Two fingers hold a small glass syringe by this piece at its rear end while the thumb pushes the plunger, with up to 40 N.

The barrel is 7.7 mm outside. Its 3.26 mm bore opens to 4.06 mm at the end face. The plunger goes in and out through your piece for cleaning: a 2.9 mm rod with a soft tip whose lips are 3.32 mm across. The lips must not touch an edge, even if your piece sits off centre by the whole of its adhesive gap, and should be led into the bore.

Take the barrel's end face as datum. The thumb button comes to 7.8 mm behind it when the plunger is home, and fingertips need at least 5 mm of that. In front, the scale begins 26 mm along the barrel. Width is 16 mm at most, to suit a tray. The barrel shouldn't turn in the fingers. It is rinsed with solvent and dried at 60 °C. We build 3,000 a year.

A press fit could crack the barrel, so this is a cup bonded over it with epoxy. It is turned from hexagon bar in brass C360 and nickel plated. The bar's flats, 12 mm across, stay on the rim and keep the barrel from turning in the fingers.

The socket is 7.95 mm across and 5 mm deep. That gives 121 mm² of bond, so 40 N is only 0.33 MPa. The cup is 9.2 mm outside, which leaves the 1.7 mm thick rim a ledge of 1.4 mm at the flats and about 2 mm at the rounded corners.

The throat decides the rest. At 3.8 mm it clears the lips by 0.24 mm a side, and by 0.11 mm if the cup sits fully off centre. It also stays inside the glass's 4.06 mm mouth, so the lips never meet the glass's edge. A 60° funnel with rounded edges leads the tip in. The floor is 1.5 mm thick, which leaves 6.3 mm to the button.

The part in CadQuery (millimetres):

```python
"""Finger flange. Z = 0 is its rear face, +Z runs forward along the barrel, and the barrel's end face lies at Z = FLOOR_T."""

import cadquery as cq

GLASS_D = 7.7
SOCKET_D = GLASS_D + 0.25  # room for the epoxy and the scatter of the tube
SKIRT_D = 8.3
HEX_AF = 12
RIM_D = 13.5
RIM_T = 1.7
RIM_R = 0.8
CUP_D, FLANGE_H = 9.2, 6.5
CUP_SKIRT = 0.8  # takes in the fillet of epoxy
FLOOR_T, THROAT_D, THROAT_R = 1.5, 3.8, 0.2  # clear of the lips, and within the glass's lead-in, wherever the epoxy sets
FUNNEL_D, FUNNEL_ANGLE = 5, 60

rim = cq.Workplane("XY").circle(RIM_D / 2).extrude(RIM_T).edges("%CIRCLE").fillet(RIM_R)
rim = rim.intersect(
    cq.Workplane("XY")
    .polygon(6, HEX_AF, circumscribed=True)
    .extrude(RIM_T)
    .rotate((0, 0, 0), (0, 0, 1), 30)
)

cup = (
    cq.Workplane("XZ")
    .polyline([
        (0, 0),
        (CUP_D / 2, 0),
        (CUP_D / 2, FLANGE_H - CUP_SKIRT),
        (SKIRT_D / 2, FLANGE_H),
        (0, FLANGE_H),
    ])
    .close()
    .revolve(360, (0, 0), (0, 1))
)

flange = (
    rim.union(cup)
    .faces(">Z").workplane(origin=(0, 0, 0))
    .cboreHole(THROAT_D, SOCKET_D, FLANGE_H - FLOOR_T)
    .faces("<Z").workplane(origin=(0, 0, 0))
    .cskHole(THROAT_D, FUNNEL_D, FUNNEL_ANGLE)
)
flange = (
    flange.edges("%CIRCLE")
    .filter(lambda e: e.IsClosed() and e.radius() < SOCKET_D / 2 - THROAT_R)
    .fillet(THROAT_R)
)

result = flange
```
